Two circuit boards, 46 mm across, face each other in a motor's encoder, 8.6 mm apart as their connector sets them. Between them turns a glass disc, 32 mm across. The part keeps dust off the disc, spaces the boards and steadies the lamp.

Heights are from the front board, angles from the lamp's direction.

- Disc: from 1.7 to 2.7.
- Lamp: hangs from the rear board, 13 mm off centre. Its can is 4.7 mm across and 4.9 mm long, with a 5.4 mm rim at the board.
- On a 41 mm circle: M2 screws through both boards at 50, 180 and 310°; 2 mm dowels at 31 and 211°; screw heads on the front board at 120 and 240°, 4 mm across and 1.6 mm high.
- Connector: starts 19.2 mm out at 0° and is 15.2 mm wide.

Expect about 100 °C. We make 20,000 a year.

One moulding in glass-filled PBT does all three jobs and stays stiff under the screws when hot. The ring's room is set from both sides. The disc needs 16 mm of radius, and the two screw heads begin at 18.5 mm. A 1.5 mm wall from 16.8 to 18.3 mm clears both.

Five posts, 4.8 mm across, stand outside the wall at the screws and dowels. They are as high as the ring, 8.6 mm, so the screws clamp board, post and board in one line. Their 2.2 mm holes fit over the dowels, which place the ring.

The lamp's holder reaches down 5.2 mm from the rear board, behind the disc, and stops 0.7 mm short of the glass. Its bore is 4.95 mm, with a recess for the rim, and a short web ties it to the wall. The wall has 0.6° of draft, so a plain two-plate mould makes the part.

CAD program (FreeCAD, mm):

```python
"""Dust ring."""

import math
import FreeCAD as App
import Part
from FreeCAD import Vector

LEAD_IN = 0.5
MOULD_DRAFT = 0.6
M2_HOLE = 2.2
ENCODER_CIRCLE = 41
BOARD_ANGLES = (50, 180, 310)
DOWEL_ANGLES = (31, 211)
TRACK_R = 13
DUST_D, DUST_BORE, DUST_H, POST_D, HOLDER_D, HOLDER_H = 36.6, 33.6, 8.6, 4.8, 8.2, 5.2
LAMP_D = 4.7
LAMP_RIM_D = 5.4
LAMP_PLAY = 0.25
Z = Vector(0, 0, 1)


def polar(r, angle):
    return r * math.cos(math.radians(angle)), r * math.sin(math.radians(angle))


def slope(length, angle):
    return length * math.tan(math.radians(angle))


BOARD_SCREWS = [polar(ENCODER_CIRCLE / 2, a) for a in BOARD_ANGLES]
DOWELS = [polar(ENCODER_CIRCLE / 2, a) for a in DOWEL_ANGLES]

lean = slope(DUST_H, MOULD_DRAFT)


def make_post():
    """A drafted post on the x axis, with the web that ties it to the ring."""
    r, w = POST_D / 2, (POST_D - 1.4) / 2
    center = Vector(ENCODER_CIRCLE / 2, 0, 0)
    x = center.x - math.sqrt(r**2 - w**2)  # where the web meets the post
    half_angle = math.degrees(math.asin(w / r))

    barrel = Part.makeCone(r, r - lean, DUST_H, center, Z, 360 - 2 * half_angle)
    barrel.rotate(center, Z, 180 + half_angle)

    # the draft rounds the inner corners between web and post
    corners = [Vector(x, w, 0), Vector(x, -w, 0)]
    neck = Part.Face(Part.makePolygon([center, *corners, center])).extrude(Vector(0, 0, DUST_H))
    for corner in corners:
        neck = neck.cut(Part.makeCone(0, lean, DUST_H, corner, Z))

    start = DUST_D / 2 - 1
    section = Part.makePolygon([
        Vector(start, -w, 0),
        Vector(start, w, 0),
        Vector(start, w - lean, DUST_H),
        Vector(start, -w + lean, DUST_H),
        Vector(start, -w, 0),
    ])
    web = Part.Face(section).extrude(Vector(x - start, 0, 0))
    return barrel.multiFuse([neck, web]).removeSplitter()


def holder_outline(inset, z):
    """The outline of the lamp's holder, drawn in by inset, at height z."""
    r, w = HOLDER_D / 2 - inset, LAMP_RIM_D / 2 - inset
    x = TRACK_R + math.sqrt(r**2 - w**2)
    end = DUST_BORE / 2 + 0.4 - inset
    a, b = Vector(x, w, z), Vector(x, -w, z)
    c, d = Vector(end, -w, z), Vector(end, w, z)
    return Part.Wire([
        Part.Arc(a, Vector(TRACK_R - r, 0, z), b).toShape(),
        Part.LineSegment(b, c).toShape(),
        Part.LineSegment(c, d).toShape(),
        Part.LineSegment(d, a).toShape(),
    ])


ring = Part.makeCone(DUST_D / 2, DUST_D / 2 - lean, DUST_H)
ring = ring.cut(Part.makeCone(DUST_BORE / 2, DUST_BORE / 2 - lean, DUST_H))
ring.rotate(Vector(0, 0, 0), Z, 180)  # keeps the outer seam inside a post

post = make_post()
posts = [post.rotated(Vector(0, 0, 0), Z, angle) for angle in (*BOARD_ANGLES, *DOWEL_ANGLES)]

# the lamp's holder reaches in behind the disc
holder = Part.makeLoft([holder_outline(0, DUST_H), holder_outline(slope(HOLDER_H, 1), DUST_H - HOLDER_H)], True)

ring = ring.multiFuse([*posts, holder]).removeSplitter()

lamp_r = (LAMP_D + LAMP_PLAY) / 2
ring = ring.cut(Part.makeCone(lamp_r, lamp_r + slope(HOLDER_H, MOULD_DRAFT), HOLDER_H, Vector(TRACK_R, 0, DUST_H - HOLDER_H), Z))
ring = ring.cut(Part.makeCylinder((LAMP_RIM_D + 2 * LAMP_PLAY) / 2, LEAD_IN, Vector(TRACK_R, 0, DUST_H - LEAD_IN), Z))
for x, y in (*BOARD_SCREWS, *DOWELS):
    ring = ring.cut(Part.makeCone(M2_HOLE / 2, M2_HOLE / 2 + lean, DUST_H, Vector(x, y, 0), Z))

result = ring
Part.show(result)
```
